Needed: the middle reduction of a toy's wheel drive, 3.6 to 1 on each side of it, 200,000 a year.

It spins on a fixed steel pin of 2.0. Distances along the pin are from the toy's centre plane, in mm:
- Centre wall at 1.5.
- Driving pinion: nylon, 10 teeth, module 0.5, shifted +0.3, from 6.5 to 11.1.
- Driven gear: nylon, 36 teeth, module 0.5, shifted −0.3, from 2.1 to 4.0; it floats 0.25 inward and 0.3 outward.
- Both turn about one axle, 11.5 from the pin.
- Crown teeth on that axle reach in to 10.05, out to a radius of 9.9.
- A thrust rib at 9.75 stops this gear moving outward.

Speed is about 640 rpm. If the wheel is held, up to 35 mN m arrives here, losses ignored. The housing is closed and greased once for life.

Nylon gears on both sides leave acetal as the natural partner: it slides well on nylon and on a steel pin, and one injection moulding joins both sets of teeth without a press joint.

The large gear has 36 teeth and is 2.4 wide, from 6.9 to 9.3, well inside the driving pinion's length. A 6 hub ends at 9.5, so the thrust rib stops the gear before it can reach the crown teeth at 10.05.

The small pinion runs from 1.7 to 6.9, much longer than the driven gear. That covers all but 0.1 of the driven gear's width at the worst float, spaces the large gear without a separate sleeve, and makes the bore 7.8 long. With a bore of 2.15 on a 2.0 pin, the gear can tilt only about 1°.

At 35 mN m the pinion's teeth carry 35 / 2.5 = 14 N, the reason for a ten-tooth pinion shifted outward, with thicker roots.

The gate lies in a pit 0.5 below the hub's face, off the surface that rubs.

The part in CadQuery (millimetres):

```python
"""Compound gear."""

import math
import cadquery as cq

SHUT_OFF = 3  # degrees: draft of the gate pit's side
MODULE, PINION, GEAR, SHIFT, BACKLASH = 0.5, 10, 36, 0.3, 0.06
GEAR_HUB = 6
RUNNING_BORE = 2.15
LEAD_IN = 0.3
COMPOUND_Y = (1.7, 6.9, 9.3, 9.5)  # pinion, teeth from and to, hub
GATE_R, GATE_PIT = 2.6, (1.8, 0.5)  # the gate is sunk under the hub's thrust face: its distance from the axis, then the pit's diameter and depth


def tooth_angle(teeth, shift, r):
    """Half the angle that an involute tooth covers at radius r."""
    pressure, pitch = math.radians(20), MODULE * teeth / 2
    at = math.acos(min(pitch * math.cos(pressure) / r, 1))
    thick = MODULE * (math.pi / 2 + 2 * shift * math.tan(pressure)) - BACKLASH / 2
    return thick / (2 * pitch) + math.tan(pressure) - pressure - math.tan(at) + at


def gear_outline(teeth, z):
    """Involute teeth, one of them on +x; pinions are shifted out and wheels in."""
    shift, pitch = SHIFT if teeth == PINION else -SHIFT, MODULE * teeth / 2
    root, tip = pitch + MODULE * (shift - 1.25), pitch + MODULE * (shift + 1)
    start = max(root, pitch * math.cos(math.radians(20)))
    middle = (start + tip) / 2

    def at(r, way, k):
        angle = 2 * math.pi * k / teeth + way * tooth_angle(teeth, shift, r)
        return r * math.cos(angle), r * math.sin(angle)

    outline = cq.Workplane("XY", origin=(0, 0, z)).moveTo(*at(root, -1, 0))
    for k in range(teeth):
        outline = (
            outline.lineTo(*at(start, -1, k))
            .threePointArc(at(middle, -1, k), at(tip, -1, k))
            .lineTo(*at(tip, 1, k))
            .threePointArc(at(middle, 1, k), at(start, 1, k))
            .lineTo(*at(root, 1, k))
        )
        if k < teeth - 1:
            outline = outline.lineTo(*at(root, -1, k + 1))
    return outline.close()


def gate_pit(face):
    """In a hub whose face lies at that z."""
    d, depth = GATE_PIT
    widened = d / 2 + depth * math.tan(math.radians(SHUT_OFF))
    return cq.Workplane(obj=cq.Solid.makeCone(d / 2, widened, depth, cq.Vector(GATE_R, 0, face - depth)))


start, teeth, back, end = COMPOUND_Y

pinion = gear_outline(PINION, start).extrude(teeth - start)
wheel = gear_outline(GEAR, teeth).extrude(back - teeth)
hub = cq.Workplane("XY", origin=(0, 0, back)).circle(GEAR_HUB / 2).extrude(end - back)

result = (
    pinion.union(wheel)
    .union(hub)
    .faces("<Z")
    .workplane()
    .hole(RUNNING_BORE)
    .edges(cq.selectors.RadiusNthSelector(0))
    .chamfer(LEAD_IN)
    .cut(gate_pit(end))
)
```
